Two legs of a harness arch need a level brace between them, about 1.1 m above the deck. Their centre lines are 680.1 mm apart along the brace. At the first end the leg is a 50 mm tube, which in rising leans 14.5° towards the second leg and 19.3° sideways over the deck. At the other end it is a 48.3 mm tube, leaning 7.2° back towards the first and 20.3° to the same side. Take 3 kN along the brace when a user falls, and a person leaning on it. Foam padding covers it. It is welded in place, and five are needed a year.

Strength is easy here: a 42.4 x 3.2 mm tube has 394 mm², so 3 kN gives only 8 MPa. The diameter is chosen to stay below that of both legs, so that each end can saddle its leg and be welded all round. Mild steel S235 is enough.

The fit is the harder part, since both legs lean two ways. The tube is sawn 664 mm long, 8 mm short of each centre line, and a hole saw notches each end in a jig set to that leg's lean. The saw cuts 50.3 mm at the first end and 48.6 mm at the second, 0.3 mm over each leg, which leaves an even gap for the weld.

Once both ends are welded the hollow is closed, so a 6 mm hole at mid length lets hot air out. Powder coating follows with the arch.

The model, in FreeCAD:

```python
"""Right arch tie. z runs along it from its sawn first end, 8 mm from that leg's centre line; in place, y points up and x in over the deck."""

import math
import FreeCAD as App
import Part
from FreeCAD import Vector


def sin(degrees):
    return math.sin(math.radians(degrees))


def cos(degrees):
    return math.cos(math.radians(degrees))


X, Y, Z = Vector(1, 0, 0), Vector(0, 1, 0), Vector(0, 0, 1)
VENT = 6  # hole in each closed hollow of a weldment
DECK_Z = 0  # the arch's heights are taken from the deck
HOOP_D, SIDE_LEG_D = 50, 48.3
TIE_D, TIE_WALL = 42.4, 3.2
HOOP_LEAN = 44
HOOP_HALF = [("FEED", 335), ("BEND", 78, 100), ("FEED", 200), ("TURN", 79), ("BEND", 40.4, 3300)]
SIDE_FOOT, SIDE_R, SIDE_JOINT = (1318, -380), 3900, 100  # SIDE_JOINT: down the hoop's straight from its corner
TIE_Z = 1090
COPE = 0.3
ARCH_FOOT = (90, 8, 66, 64, 53, 12)  # flange, its height, collar, height, socket, its depth


def drill(at, along, d, depth):
    return Part.makeCylinder(d / 2, depth, at, along).rotated(at, along, 40)


def cope(at, along, d, reach=60):
    """The hole saw's cut that seats a tube's end on another tube."""
    return drill(at - along * reach, along, d + COPE, 2 * reach + 0.3 * d)


def follow(piece, size):
    """The point and the heading that far along a straight (in mm) or a bend (in degrees)."""
    start, heading, toward, _, radius = piece
    if not radius:
        return start + heading * size, heading
    point = start + (heading * sin(size) + toward * (1 - cos(size))) * radius
    return point, heading * cos(size) + toward * sin(size)


def bend_path(table, start, heading, toward):
    """The centre line that a bender's table gives: start, heading, toward, size and radius of each piece."""
    pieces, at = [], start
    for word, size, *radius in table:
        if word == "TURN":
            toward = App.Rotation(heading, size).multVec(toward)
            continue
        piece = (at, heading, toward, size, radius[0] if radius else 0)
        pieces.append(piece)
        if word == "BEND":
            toward = toward * cos(size) - heading * sin(size)
        at, heading = follow(piece, size)
    return pieces


HOOP_TOWARD = Vector(0, -sin(HOOP_LEAN), -cos(HOOP_LEAN))
ARCH_SEAT_Z = DECK_Z + ARCH_FOOT[3] - ARCH_FOOT[5]


def seat_lift(d, way):
    """How far the middle of a leaning tube's end lies above its lowest edge."""
    return d / 2 * math.hypot(way.x, way.y)


def hoop_half():
    """The right half of the hoop's centre line, standing in its foot."""
    last = bend_path(HOOP_HALF, Vector(), X, HOOP_TOWARD)[-1]
    end, way = follow(last, last[3])
    return bend_path(HOOP_HALF, Z * (ARCH_SEAT_Z + seat_lift(HOOP_D, way) - end.z), X, HOOP_TOWARD)


HOOP_LINE = hoop_half()
SIDE_TOP = follow(HOOP_LINE[2], SIDE_JOINT)[0]


def side_leg_bend():
    """Start, heading, toward and angle of the one arc from the right side foot to the hoop."""
    start = Vector(*SIDE_FOOT, ARCH_SEAT_Z)
    for _ in range(3):
        chord = SIDE_TOP - start
        half = math.degrees(math.asin(chord.Length / 2 / SIDE_R))
        inward = chord.cross(chord.cross(Z)).normalize()
        along = chord * (1 / chord.Length)
        heading = along * cos(half) - inward * sin(half)
        start = Vector(*SIDE_FOOT, ARCH_SEAT_Z + seat_lift(SIDE_LEG_D, heading))
    return start, heading, along * sin(half) + inward * cos(half), 2 * half


SIDE_START, SIDE_HEADING, SIDE_TOWARD, SIDE_BEND = side_leg_bend()
SIDE_TABLE = [("BEND", SIDE_BEND, SIDE_R)]
SIDE_LINE = bend_path(SIDE_TABLE, SIDE_START, SIDE_HEADING, SIDE_TOWARD)[0]
ENTRY_LINE = HOOP_LINE[-1]


def at_height(line, height):
    """How far along a leg's line it stands that high above the deck."""
    low, high = sorted((0, line[3]), key=lambda u: follow(line, u)[0].z)
    for _ in range(40):
        middle = (low + high) / 2
        low, high = (middle, high) if follow(line, middle)[0].z < DECK_Z + height else (low, middle)
    return middle


TIE_ENDS = [follow(line, at_height(line, TIE_Z)) for line in (ENTRY_LINE, SIDE_LINE)]
TIE_WAY = (TIE_ENDS[1][0] - TIE_ENDS[0][0]).normalize()
TIE_SHORT = 8  # sawn short of each leg's centre line
TIE_START = TIE_ENDS[0][0] + TIE_WAY * TIE_SHORT
TIE_L = (TIE_ENDS[1][0] - TIE_ENDS[0][0]).Length - 2 * TIE_SHORT
TIE_X = Z.cross(TIE_WAY).normalize()
TIE_Y = TIE_WAY.cross(TIE_X)


def within(v):
    """A direction given in the product, in the coordinates of the tie."""
    return Vector(v.dot(TIE_X), v.dot(TIE_Y), v.dot(TIE_WAY))


TIE_HOLES = [cope(within(at - TIE_START), within(way), d, 40) for (at, way), d in zip(TIE_ENDS, (HOOP_D, SIDE_LEG_D))]
TIE_HOLES.append(drill(Vector(0, -TIE_D / 2 - 1, TIE_L / 2), Y, VENT, TIE_WALL + 4))

result = Part.makeCylinder(TIE_D / 2, TIE_L).cut(Part.makeCylinder(TIE_D / 2 - TIE_WALL, TIE_L))
for hole in TIE_HOLES:
    result = result.cut(hole)

Part.show(result)
```
